Bolted to a drone's right side rail, this bracket carries a folding rotor arm at the front corner and, turned over, at the rear; 6000 a year, outdoors among pesticides. From the arm's vertical pivot at mid-height, the rail's face lies 37 mm inboard, with four 10 mm dowels standing 2.6 mm proud, 28 mm forward and 34 mm aft, 20 and 56 mm down, and M6 screws through them, the forward two from outboard into the frame, the aft two from inside the rail into threads in this bracket; a latch lever turns on a 10 mm pin 14 mm outboard and 102 mm forward, and leads cross toward the rail 1 to 17 mm above mid-height. The arm's root, 60 mm high on a 10 mm pin, swings from straight aft to 39.5° forward of straight out, where a 21 mm rubber pad on its forward side, centred 42 mm out along the arm and ending 54 mm from the pivot, square to the arm, must be squeezed 1 mm; it bears above and below at the pivot and 85 mm out, and its rotor lifts 490 N at 821 mm.

The rotor's lift reaches the bracket as a couple: 490 × 821/85 = 4.7 kN at the outer bearing point. A fork takes it between two plates, 78 mm high overall with a 60.1 mm slot.

At 6000 a year a die casting in A380 pays. A thick solid plate would cast porous, so the 9 mm plates are pocketed 4.5 mm deep and leave a grid of ribs. The 19 mm foot is ribbed in the same way from behind.

The leads need a 52 × 25 mm window just where the moment passes into the foot. Two slanted 8 mm webs and a thicker rim lead the load round it to the screws. A sloping heel and a 3 mm cove join foot and fork without a sharp corner. The stop wall stands 53 mm from the pivot, which squeezes the pad by 1 mm.

Foot, slot and holes are machined, because they set the arm's angle and play. The rest stays as cast, under powder coat.

CAD program (CadQuery, mm):

```python
"""Right hinge bracket."""

import math
import cadquery as cq

PIVOT_X = 242
ARM_STEP = 38
ARM_ANGLE = 39.5
RAIL_OUT = 205
PORT_Z = 18
BEAM_OFF = 28
FOOT_BOLT_OFF = 34
DOWEL_D, DOWEL_SEAT = 10, 3  # hollow dowels through the rail locate each hinge's foot and leave its screws' clamp to the rail
FORK_H, FORK_GAP, FORK_TIP, FORK_SIDE, FOOT_T, FOOT_L = 78, 60.1, 93, 16, 19, 44
STOP_V, STOP_GAP, STOP_T, STOP_END = -52, 1, 11, 58
PIVOT_D = 10
LEVER_AT = (76, -70)
CAST_DRAFT, CORE_DRAFT, POCKET_DRAFT, STOCK = 1, 0.6, 3, 0.35  # of the die castings: walls, cores that are machined after, shallow pockets; stock on machined faces
CLEAR = {3: 3.4, 4: 4.5, 5: 5.5, 6: 6.6, 8: 8.4}
X = cq.Vector(1, 0, 0)
Z = cq.Vector(0, 0, 1)
TOP, END, SIDE = cq.Plane.XY(), cq.Plane.YZ(), cq.Plane.XZ()  # sketches in x y, y z and x z; SIDE's offsets run along -y
ARM = cq.Plane((0, 0, 0), (math.cos(math.radians(ARM_ANGLE)), -math.sin(math.radians(ARM_ANGLE)), 0), (0, 0, 1))


def slope(angle):
    return math.tan(math.radians(angle))


def sketch(plane, points):
    """A closed outline of points (a, b) or (a, b, corner radius)."""
    if sum(p[0] * q[1] - q[0] * p[1] for p, q in zip(points, points[1:] + points[:1])) < 0:
        points = points[::-1]
    corners = [cq.Vector(p[0], p[1]) for p in points]
    spans = []
    for k, (p, point) in enumerate(zip(corners, points)):
        r = point[2] if len(point) > 2 else 0
        if not r:
            spans.append((p,))
            continue
        a, b = (corners[k - 1] - p).normalized(), (corners[(k + 1) % len(corners)] - p).normalized()
        half = a.getAngle(b) / 2
        spans.append((p + a * (r / math.tan(half)), p + (a + b).normalized() * (r / math.sin(half) - r), p + b * (r / math.tan(half))))
    at = spans[0][0]
    path = cq.Workplane(plane).moveTo(at.x, at.y)
    for span in spans:
        if (span[0] - at).Length > 1e-6:
            path = path.lineTo(span[0].x, span[0].y)
        if len(span) == 3:
            path = path.threePointArc(span[1], span[2])
        at = span[-1]
    return path.close()


def rect(a0, a1, b0, b1, r=0):
    return [(a0, b0, r), (a1, b0, r), (a1, b1, r), (a0, b1, r)]


def both(half, about=0):
    """An outline and its mirror image: about=0 mirrors the first coordinate, 1 the second."""
    return half + [tuple(-c if k == about else c for k, c in enumerate(p)) for p in half[::-1] if p[about]]


def pad(plane, points, start, end):
    return sketch(plane, points).extrude(end - start).translate(plane.zDir * start)


def tapered(outline, height, angle):
    """A prism on an outline in x y, whose sides lean in from the outline, so that it leaves a mould."""
    lean, up = abs(height) * slope(angle), cq.Vector(0, 0, height)
    edges = [edge for edge in outline if edge.Length() > 1e-4]
    ends = [(edge.startPoint(), edge.endPoint()) for edge in edges]
    corners = [min(pair, key=lambda p: min((p - q).Length for q in before)) for before, pair in zip(ends[-1:] + ends, ends)]
    middles = [edge.positionAt(0.5) for edge in edges]
    ring = [p for pair in zip(corners, middles) for p in pair]
    turn = math.copysign(1, sum(p.x * q.y - q.x * p.y for p, q in zip(ring, ring[1:] + ring[:1])))

    def chord_normal(k):
        a, b = corners[k], corners[(k + 1) % len(edges)]
        return cq.Vector(a.y - b.y, b.x - a.x).normalized() * turn

    def bulge(k):
        """1 for an arc that bulges out of the outline, -1 for one that bulges into it, 0 for a line."""
        if edges[k].geomType() != "CIRCLE":
            return 0
        return 1 if (edges[k].arcCenter() - middles[k]).dot(chord_normal(k)) > 0 else -1

    def inward(k, p):
        return (edges[k].arcCenter() - p).normalized() * bulge(k) if bulge(k) else chord_normal(k)

    feet = []
    for k, p in enumerate(corners):
        a, b = inward(k - 1, p), inward(k, p)
        feet.append(p + (a + b) * (lean / (1 + a.dot(b))) + up)
    near, far, sides = [], [], []
    for k, edge in enumerate(edges):
        after = (k + 1) % len(edges)
        p, q, m = corners[k], corners[after], middles[k]
        if bulge(k):
            near.append(cq.Edge.makeThreePointArc(p, m, q))
            far.append(cq.Edge.makeThreePointArc(feet[k], m + inward(k, m) * lean + up, feet[after]))
            wedge = cq.Face.makeFromWires(cq.Wire.makePolygon([p, p + up, p + inward(k, p) * lean + up], close=True))
            sweep, centre = math.degrees(edge.Length() / edge.radius()), edge.arcCenter()
            corner = cq.Solid.revolve(wedge, sweep, centre, centre + Z * (turn * bulge(k)))
            sides.extend(face for face in corner.Faces() if face.geomType() == "CONE")
        else:
            near.append(cq.Edge.makeLine(p, q))
            far.append(cq.Edge.makeLine(feet[k], feet[after]))
            sides.append(cq.Face.makeFromWires(cq.Wire.makePolygon([p, q, feet[after], feet[k]], close=True)))
    caps = [cq.Face.makeFromWires(cq.Wire.assembleEdges(cap)) for cap in (near, far)]
    return cq.Solid.makeSolid(cq.Shell.makeShell(caps + sides))


def placed(solid, plane, offset):
    return solid.moved(cq.Location(plane) * cq.Location(cq.Vector(0, 0, offset)))


def drafted(plane, points, start, end, angle):
    return placed(tapered(sketch(TOP, points).val(), end - start, angle), plane, start)


def holes(points, along, d, depth):
    return [cq.Solid.makeCylinder(d / 2, depth, cq.Vector(*p), along) for p in points]


def at_z(points, z):
    return [(x, y, z) for x, y in points]


FOOT_X, RIB_H, RIB_T, FOOT_SEAT, WALL_V, FORK_LEAD = RAIL_OUT - PIVOT_X, 4.5, 4, 11, STOP_V - STOP_GAP, 1
FOOT_FRONT, FOOT_LOW, FOOT_HEEL = FOOT_X + FOOT_T, -ARM_STEP - PORT_Z - 10, -BEAM_OFF - 7
HEEL_TIP, COVE_R, COVE_END = -51.5, 3, 14  # the foot runs out into the fork's plate by a sloping heel and a cove
BOLT_WEB, POST_RIM = 8, 8  # two slanted webs and a rim lead the arm's moment past the window to the foot's bolts
WINDOW_RIM, POST_RIB = 3.5, 6.5  # the window's rim, and its thicker side along the post
STOP_RIM, WALL_COVE = 7.5, 6.5  # the stop wall's solid end, and its radius to the plates
FOOT_BOLTS = [(y, s * PORT_Z - ARM_STEP) for y in (-BEAM_OFF, FOOT_BOLT_OFF) for s in (-1, 1)]
SLOT_CUTS = ((-140, 60, 14), (-140, -80, 8), (-140, -87.5, -1), (-46, 60, -15))  # the milled parts of the fork's slot: from y, to y, down to x
CABLE_WINDOW, WINDOW_R = (-33, 19, -7, 18), 8  # y and z; the post beside it ties the fork's plates together


def on_arm(u, v, r=0):
    p = ARM.toWorldCoords((u, v, 0))
    return p.x, p.y, r


def fork_plan():
    (lu, lv), wall = LEVER_AT, WALL_V - STOP_T
    heel, back = (wall - FOOT_X * math.sin(math.radians(ARM_ANGLE))) / math.cos(math.radians(ARM_ANGLE)), FOOT_X - STOCK
    return [on_arm(FORK_TIP, FORK_SIDE, 5), on_arm(FORK_TIP, lv + 8, 8), on_arm(lu + 9, lv - 10, 9), on_arm(lu - 9, lv - 10, 9), on_arm(lu - 22, wall, 12), (back, heel + 0.3), (back, FOOT_L - 0.3),
            (FOOT_FRONT, FOOT_L), (FOOT_FRONT, 27, 10), on_arm(-2, FORK_SIDE, 16)]


def fork_core():
    """The slot as it is cast, drafted toward the fork's tip."""
    tip, corner_y = 80, (WALL_V - FOOT_FRONT * math.sin(math.radians(ARM_ANGLE))) / math.cos(math.radians(ARM_ANGLE))
    nose, gap = on_arm(STOP_END, WALL_V), FORK_GAP / 2 - STOCK

    def rounded(start, radius):
        core = pad(TOP, [*start, (*nose[:2], 4), (nose[0] - 20, nose[1] - 16, 0), (nose[0] - 20, -150), (120, -150), (120, 90)], -FORK_H, FORK_H)
        core = core.intersect(pad(SIDE, both([(x, gap + (x - tip) * slope(CORE_DRAFT)) for x in (-40, 120)], 1), -100, 160))
        return core.edges().filter(
            lambda e: abs(e.Center().z) > 20 and e.Center().x > -39 and e.BoundingBox().xmax < 20 and e.BoundingBox().ymin > -149
        ).fillet(radius)

    foot_side = rounded([(FOOT_FRONT, 90), (FOOT_FRONT, corner_y, 4)], 2)
    wall_side = rounded([(-40, 90), (-40, corner_y + (FOOT_FRONT + 40) * slope(ARM_ANGLE))], WALL_COVE)
    return foot_side.intersect(wall_side)


def rib_pockets(plane, offset, region, ribs, bosses, depth):
    """The pockets that sink what ribs (outlines) and bosses (place, diameter) leave of a region."""
    kept = [sketch(TOP, rib).val() for rib in ribs] + [cq.Wire.makeCircle(d / 2, cq.Vector(*at), Z) for at, d in bosses]
    cells = cq.Face.makeFromWires(sketch(TOP, region).val()).cut(*[cq.Face.makeFromWires(wire) for wire in kept]).clean()
    pockets = []
    for cell in cells.Faces():
        if cell.Area() > 35:
            rounded = cell.outerWire().offset2D(-1.6)[0].offset2D(1.6)[0]
            pockets.append(placed(tapered(rounded, depth, POCKET_DRAFT if abs(depth) < 10 else 2.3), plane, offset))
    return pockets


def make_left_hinge_bracket():
    """The fork at the front left; turned over, it serves at the rear left. The origin lies on the pivot."""
    top, gap, (lu, lv), back = FORK_H / 2, FORK_GAP / 2, LEVER_AT, FOOT_X - STOCK
    pins, (y0, y1, z0, z1), half = [(0, 0), on_arm(lu, lv)[:2]], CABLE_WINDOW, RIB_T / 2
    heel = [(HEEL_TIP, -top), (FOOT_HEEL, FOOT_LOW, 10)]

    foot = pad(END, [*heel, (COVE_END - 10, FOOT_LOW), (COVE_END, -top)], FOOT_FRONT, FOOT_FRONT + COVE_R + 1)
    foot = foot.union(drafted(END, [*heel, (FOOT_L, FOOT_LOW, 10), (FOOT_L, 0), (HEEL_TIP, 0)], FOOT_FRONT, back, math.degrees(math.atan2(0.3, FOOT_T + STOCK))))
    foot = foot.intersect(pad(SIDE, [(back, FOOT_LOW), (FOOT_FRONT - 0.6, FOOT_LOW), (FOOT_FRONT, -top, COVE_R), (FOOT_FRONT + COVE_R + 1, -top), (FOOT_FRONT + COVE_R + 1, 1 - top), (back, 1 - top)], -FOOT_L, -HEEL_TIP))
    part = pad(TOP, fork_plan(), -top, top).union(foot)

    cuts = [fork_core()]
    cuts.append(pad(cq.Plane((0, 0, 0), ARM.xDir, ARM.yDir * -1), both([(FORK_TIP - 3, gap - 2), (FORK_TIP, gap + FORK_LEAD), (130, gap + FORK_LEAD)], 1), -60, 100))
    cuts.append(drafted(END, rect(*CABLE_WINDOW, WINDOW_R), back, FOOT_FRONT + 1, 2))

    # a grid of ribs on one face, long ribs on the other
    plate = [(-27.5, 6), (27.3, -60.5), (55.5, -60.5), (lu - 9, lv - 4.5), LEVER_AT, (FORK_TIP - 6, lv + 1), (FORK_TIP - 3.5, lv + 9), (FORK_TIP - 3.5, FORK_SIDE - 3.5), (-2, FORK_SIDE - 3.5)]
    along, across = [rect(-40 if v else 0, 95, v - 1.5, v + 1.5) for v in (-40, -20, 0)], [rect(u - 1.5, u + 1.5, v, 20) for u, v in ((0, 0), (19, -40), (38, -70), (57, -70), (lu, -70))]
    under_cove = [ARM.toLocalCoords(cq.Vector(x, y, 0)).toTuple()[:2] for x, y, r in rect(back, FOOT_FRONT + COVE_R + 0.2, HEEL_TIP - 2, FOOT_L)]
    for s, ribs in ((1, along + across), (-1, along + across[::4] + [under_cove])):
        cuts += rib_pockets(ARM, s * top, plate, ribs, [((0, 0), 17), (LEVER_AT, 17)], -s * RIB_H)

    # ribs behind the foot, round its bolts and the cables' window, and behind the stop wall
    region = [(FOOT_HEEL + 2, FOOT_LOW + RIB_T), (FOOT_L - RIB_T, FOOT_LOW + RIB_T), (FOOT_L - RIB_T, top - RIB_T), (-49, top - RIB_T), (-49, RIB_T - top)]
    ribs = [rect(y - half, y + half, FOOT_LOW, top) for y in (-BEAM_OFF, 3)] + [rect(-50, 50, z - half, z + half) for z in (FOOT_LOW + RIB_T, PORT_Z - ARM_STEP)] + [rect(FOOT_L - 6, 50, FOOT_LOW, top)]
    sides, r = (y0 - WINDOW_RIM, y1 + POST_RIB), WINDOW_R + WINDOW_RIM
    ribs += [rect(FOOT_L - POST_RIM, 50, PORT_Z - ARM_STEP, top), rect(*sides, z0 - WINDOW_RIM, z1 + WINDOW_RIM, r)]
    for (y, z), side, web in zip(FOOT_BOLTS[1::2], sides, (-BOLT_WEB, BOLT_WEB)):
        ribs.append([(y - web / 2, z), (y + web / 2, z), (side, z0 + WINDOW_R), (side - web, z0 + WINDOW_R)])
    cuts += rib_pockets(END, back, region, ribs, [(at, 14.5) for at in FOOT_BOLTS], FOOT_T - 4.2)
    behind_stop = pad(ARM, rect(-30, STOP_END - STOP_RIM, -100, WALL_V - 5), -top, top)
    for z in (-22, 0, 22):
        cuts.append(behind_stop.intersect(drafted(END, rect(-88, -53.5, z - 9.8, z + 9.8, 3), back, 8, CAST_DRAFT)))

    for s in (-1, 1):
        cuts += [cq.Solid.makeCone(PIVOT_D / 2 + 0.5, PIVOT_D / 2 - 1, 1.5, cq.Vector(*at), Z * -s) for at in at_z(pins, s * top)]
    cuts.append(pad(END, rect(-60, 60, FOOT_LOW, top), back, FOOT_X))
    for start, end, x in SLOT_CUTS:
        cuts.append(pad(END, rect(start, end, -gap, gap, 9.5), x, 100))
    cuts += holes(at_z(pins, -top), Z, PIVOT_D, FORK_H)
    cuts += holes([(FOOT_X, *at) for at in FOOT_BOLTS[:2]], X, CLEAR[6], FOOT_T)
    cuts += holes([(FOOT_X + FOOT_SEAT, *at) for at in FOOT_BOLTS[:2]], X, 11, FOOT_T - FOOT_SEAT + 3)
    cuts += holes([(FOOT_X, *at) for at in FOOT_BOLTS[2:]], X, 6, FOOT_T + 4)
    cuts += holes([(FOOT_X, *at) for at in FOOT_BOLTS], X, DOWEL_D, DOWEL_SEAT)
    for tool in cuts:
        part = part.cut(tool)
    return part


result = make_left_hinge_bracket().mirror("YZ")
```
